- Closes the battery bay in a toy's belly and carries its front roller. Datum: the opening's front edge; the belly is 17 mm above the floor.
- Opening: 31 mm wide, 57 mm long at the bay's roof; its draft makes it 0.15 mm wider on each side at the door.
- Rear wall, 1.5 mm thick: two windows, 6.4 mm wide, 7 mm each side of the middle, their tops 3.9 mm above the belly. They are open below; behind them tabs can rest on the belly plate, which is 2 mm thick.
- Screw boss for a 2.3 mm screw on the middle line, 5 mm ahead of the datum, over a round-ended recess in the belly, 6.8 mm wide and 2.3 mm deep, that runs into the opening. The screw must stay with the door.
- Two AA cells lie lengthwise, 7.9 mm each side of the middle, with axes 9.1 mm above the belly.
- Roller: 14 mm, 4.6 mm over its hubs, on a 2 mm headed pin. Its centre is 11 mm behind the datum and 7 mm above the floor.
- Load: at most the toy's weight, 1.8 N, and knocks.
- 100,000 a year; side actions only if unavoidable.

One screw and two tabs close the door: a tool is needed, yet only one screw is turned. The tabs are 6 mm wide and 1.3 mm thick, and reach 1.8 mm past the wall. At the front an ear takes the screw through a 2.7 mm hole, too small for the 4.5 mm retaining washer that sits on the screw behind it.

The roller pushes up on a plate only 1.8 mm thick. A rib stiffens it lengthwise in the gap between the cells, where it costs no room. It is 1.3 mm thick at its foot and rises 7.3 mm, to the height of the cells' axes.

Two cheeks, 2 mm thick and 5 mm apart at the belly, form the roller's fork. With their draft they leave 0.3 mm at each hub. They are 14 mm wide at the belly and narrow to a 3 mm radius round the pin, so they stay clear of the floor.

It is moulded in ABS. The pin's holes lie across the pull, and a single slide forms both; everything else draws straight.

The part in CadQuery (millimetres):

```python
"""Battery door, as it sits in the toy: the front faces -y, the datum (the opening's front edge) lies at y = -59, and z = 0 is the floor."""

import math
import cadquery as cq

WALL = 1.8
THIN_WALL = 1.5
DRAFT = 0.6  # degrees
PLAY = 0.2  # between mouldings
LEAD_IN = 0.3
CLEAR_D = 2.7
PIN_PRESS_D = 1.98  # snug seats
RIM_Z = 19
BELLY_Z = 17
CELL_Z = 26.1
BAY_W = 31
BAY_FRONT_Y = -59
BAY_REAR_Y = -2
DIVIDER_T = 1.3
DOOR_SCREW_Y = -64
DOOR_EAR_D = 6.4
DOOR_GAP = 0.5
DOOR_TAB_X, DOOR_TAB_W, DOOR_TAB_T, DOOR_TAB_REACH = 7, 6, 1.3, 1.8
ROLLER_Y = -48
ROLLER_D = 14
ROLLER_PIN_L, CHEEK_T, CHEEK_W, CHEEK_R = 9, 2, 14, 3
DOOR_TOP_Z = BELLY_Z + WALL
SIDES = (1, -1)


def slope(height, angle=DRAFT):
    return abs(height) * math.tan(math.radians(angle))


def slab(x0, x1, y0, y1, z0, z1, draft=DRAFT):
    """A block with that outline at z0, which narrows toward z1."""
    x0, x1 = min(x0, x1), max(x0, x1)
    y0, y1 = min(y0, y1), max(y0, y1)

    def outline(z, s):
        return cq.Wire.makePolygon(
            [
                cq.Vector(x0 + s, y0 + s, z),
                cq.Vector(x1 - s, y0 + s, z),
                cq.Vector(x1 - s, y1 - s, z),
                cq.Vector(x0 + s, y1 - s, z),
            ],
            close=True,
        )

    return cq.Solid.makeLoft([outline(z0, 0), outline(z1, slope(z1 - z0, draft))], True)


def door_ear(z0, z1):
    r, reach = DOOR_EAR_D / 2, BAY_FRONT_Y - DOOR_SCREW_Y + 1
    return (
        cq.Workplane("XY", origin=(0, DOOR_SCREW_Y, z0))
        .moveTo(-r, reach)
        .lineTo(-r, 0)
        .threePointArc((0, -r), (r, 0))
        .lineTo(r, reach)
        .close()
        .extrude(z1 - z0, taper=DRAFT)
    )


def roller_pin_core():
    mouth, end, r = -ROLLER_PIN_L / 2 + 0.05, ROLLER_PIN_L / 2 + 0.5, PIN_PRESS_D / 2
    return (
        cq.Workplane("XY", origin=(0, ROLLER_Y, ROLLER_D / 2))
        .polyline([(mouth, 0), (mouth, r + LEAD_IN), (mouth + LEAD_IN, r), (end, r), (end, 0)])
        .close()
        .revolve(360, (0, 0, 0), (1, 0, 0))
    )


edge, inside = BAY_W / 2 - 0.05, ROLLER_PIN_L / 2 - CHEEK_T

part = cq.Workplane(
    obj=slab(-edge, edge, BAY_FRONT_Y + 0.05, BAY_REAR_Y - DOOR_GAP, DOOR_TOP_Z, BELLY_Z, 3)
)
part = part.union(door_ear(DOOR_TOP_Z, BELLY_Z))
part = part.cut(
    cq.Workplane("XY", origin=(0, DOOR_SCREW_Y, BELLY_Z)).circle(CLEAR_D / 2).extrude(WALL)
)
part = part.union(
    slab(-DIVIDER_T / 2, DIVIDER_T / 2, BAY_FRONT_Y + 4, BAY_REAR_Y - 4, DOOR_TOP_Z, CELL_Z)
)  # carries the roller's load

top = RIM_Z + PLAY / 2 + DOOR_TAB_T
for side in SIDES:
    x0, x1 = side * DOOR_TAB_X - DOOR_TAB_W / 2, side * DOOR_TAB_X + DOOR_TAB_W / 2
    part = part.union(slab(x0, x1, BAY_REAR_Y - WALL, BAY_REAR_Y - DOOR_GAP, DOOR_TOP_Z, top, 0))
    part = part.union(
        slab(x0, x1, BAY_REAR_Y - WALL, BAY_REAR_Y + THIN_WALL + PLAY + DOOR_TAB_REACH, top - DOOR_TAB_T, top, 0)
    )
    # Cheek of the roller's fork
    part = part.union(
        cq.Workplane("YZ", origin=(side * inside, 0, 0))
        .moveTo(ROLLER_Y - CHEEK_R, ROLLER_D / 2)
        .lineTo(ROLLER_Y - CHEEK_W / 2, BELLY_Z)
        .lineTo(ROLLER_Y + CHEEK_W / 2, BELLY_Z)
        .lineTo(ROLLER_Y + CHEEK_R, ROLLER_D / 2)
        .threePointArc((ROLLER_Y, ROLLER_D / 2 - CHEEK_R), (ROLLER_Y - CHEEK_R, ROLLER_D / 2))
        .close()
        .extrude(side * CHEEK_T)
    )

part = part.cut(
    slab(-inside - slope(BELLY_Z), inside + slope(BELLY_Z), ROLLER_Y - CHEEK_W, ROLLER_Y + CHEEK_W, 0, BELLY_Z)
)
for side in SIDES:
    part = part.cut(
        slab(side * (ROLLER_PIN_L / 2 - slope(BELLY_Z)), side * BAY_W, ROLLER_Y - CHEEK_W, ROLLER_Y + CHEEK_W, 0, BELLY_Z)
    )
part = part.cut(roller_pin_core())

result = part
```
